A robot arm's elbow is driven through a pair of bevel gears by a gearmotor that lies along the arm, and this bracket fixes the motor to the inner face of a 10 mm aluminium rail. The motor's axis must run 20 mm off that face and meet the elbow's axis squarely. Its mounting face stands 47 mm from the elbow's axis, and the pinion's hub begins at 36 mm. The motor is 36 mm in diameter and 114 mm long, weighs 0.42 kg, and has a 22 mm boss and four M3 threads on a 28 mm circle. In the rail, 43 mm from the elbow's axis, are M3 clearance holes 16 mm and holes for 3 mm dowels 7 mm to each side of the middle. The rail is 50 mm wide. Torque is only 0.35 N m, but the gears must mesh truly. We build two a year.

Place matters here, strength hardly. I cut an 8 mm plate of 6061 by laser, 40 mm wide with a round top. It leaves 3 mm to the pinion's hub and stays within the rail's width.

The motor's boss fits a 22.02 mm bore, so the pinion can't shift by more than the play. The sole is then milled to 20 mm measured from that bore, because a laser edge isn't true enough to set a gear mesh. Two 3 mm dowels in the sole fix its place along the rail and its angle.

Two M3 screws come through the rail into threads in the sole, 8 mm deep. Ears with screws from above would have to stick out past the plate, and a key would hardly reach them beside the motor.

The motor's own four screws are countersunk on the gear side, which keeps their heads out of the pinion's way.

The part in build123d (millimetres):

```python
"""Elbow motor foot. The origin is on the motor's axis, in the motor's mounting face; z points toward the elbow's axis, and the sole on the rail is the edge at y = -20."""

import math
from build123d import *

THREAD_PITCH = {2.5: 0.45, 3: 0.5, 4: 0.7, 5: 0.8, 6: 1}
CLEARANCE = {2.5: 2.9, 3: 3.4, 4: 4.5, 5: 5.5, 6: 6.6}
SINK = 2.24  # ISO 10642 head, in diameters
DOWEL, SMALL_DOWEL = (5, 12), (3, 10)  # ISO 2338
DOWEL_FIT, DOWEL_STOCK = 0.02, 0.2  # their holes are reamed so far under or over size, and drilled so far under
PILOT_PLAY = 0.02  # round the boss of a motor that drives a gear
INPUT_KEY = (3, 3, 10, 1.8)
FOOT_T = 8
FOOT_W = 42
FOOT_RISE = 32
ELBOW_FOOT_RISE, ELBOW_FOOT_SCREW, ELBOW_FOOT_DOWEL, FOOT_DOWEL = 20, 16, 7, 16
ARM_MOTOR = dict(body=((36, 34), (35, 56), (35, 24)), boss=22, pcd=28, m=3, shaft=8, reach=24, collar=(11, 3), key=INPUT_KEY, key_z=16.5)
HANG = (Align.CENTER, Align.CENTER, Align.MAX)
PY = Vector(0, 1, 0)
PZ = Vector(0, 0, 1)


def polar(radius, angle, about=(0, 0)):
    return about[0] + radius * math.cos(math.radians(angle)), about[1] + radius * math.sin(math.radians(angle))


def circle_of(pcd, count, start=0, about=(0, 0)):
    return [polar(pcd / 2, start + k * 360 / count, about) for k in range(count)]


def frame(at, z=PZ, x=None):
    return Plane(origin=at, z_dir=z, x_dir=x).location


def top(points, z):
    """Mouths of holes in a face that looks up."""
    return [Location((x, y, z)) for x, y in points]


def drill(d, mouths, depth):
    with Locations(*mouths):
        Hole(d / 2, depth)


def clear(m, mouths, depth):
    drill(CLEARANCE[m], mouths, depth)


def tap(m, mouths, depth, blind=True):
    """Threads; a blind one is drilled two pitches deeper."""
    drill(m, mouths, depth)
    if blind:
        drill(round(m - THREAD_PITCH[m], 2), mouths, depth + 2 * THREAD_PITCH[m])


def dowel_seat(mouths, dowel=DOWEL):
    """A blind hole that grips half a dowel; the reamer stops short of the drill."""
    core, depth = dowel[0] - DOWEL_STOCK, dowel[1] / 2
    drill(dowel[0] - DOWEL_FIT, mouths, depth)
    drill(core, mouths, depth + 0.5)
    with Locations(*[mouth * Pos(0, 0, -depth - 0.5) for mouth in mouths]):
        Cone(0.1, core / 2, 0.3 * core, align=HANG, mode=Mode.SUBTRACT)


def sink(m, mouths, depth):
    clear(m, mouths, depth)
    with Locations(*mouths):
        Cone(CLEARANCE[m] / 2, SINK * m / 2, (SINK * m - CLEARANCE[m]) / 2, align=HANG, mode=Mode.SUBTRACT)


def motor_seat(motor, at, thickness):
    """Pilot hole and countersunk screws for a gearmotor that lies under the plate."""
    drill(motor["boss"] + PILOT_PLAY, top([at], thickness), thickness)
    sink(motor["m"], top(circle_of(motor["pcd"], 4, 45, at), thickness), thickness)


FOOT_DOWELS, ELBOW_FOOT_DOWELS = ([frame((s * x, -rise, FOOT_T / 2), -PY) for s in (1, -1)] for x, rise in ((FOOT_DOWEL, FOOT_RISE), (ELBOW_FOOT_DOWEL, ELBOW_FOOT_RISE)))

with BuildPart() as foot:
    with BuildSketch():
        Circle(FOOT_W / 2 - 1)
        Rectangle(FOOT_W - 2, ELBOW_FOOT_RISE, align=(Align.CENTER, Align.MAX))
    extrude(amount=FOOT_T)
    motor_seat(ARM_MOTOR, (0, 0), FOOT_T)
    tap(3, [frame((s * ELBOW_FOOT_SCREW, -ELBOW_FOOT_RISE, FOOT_T / 2), -PY) for s in (1, -1)], 8)
    dowel_seat(ELBOW_FOOT_DOWELS, SMALL_DOWEL)

result = foot.part
```
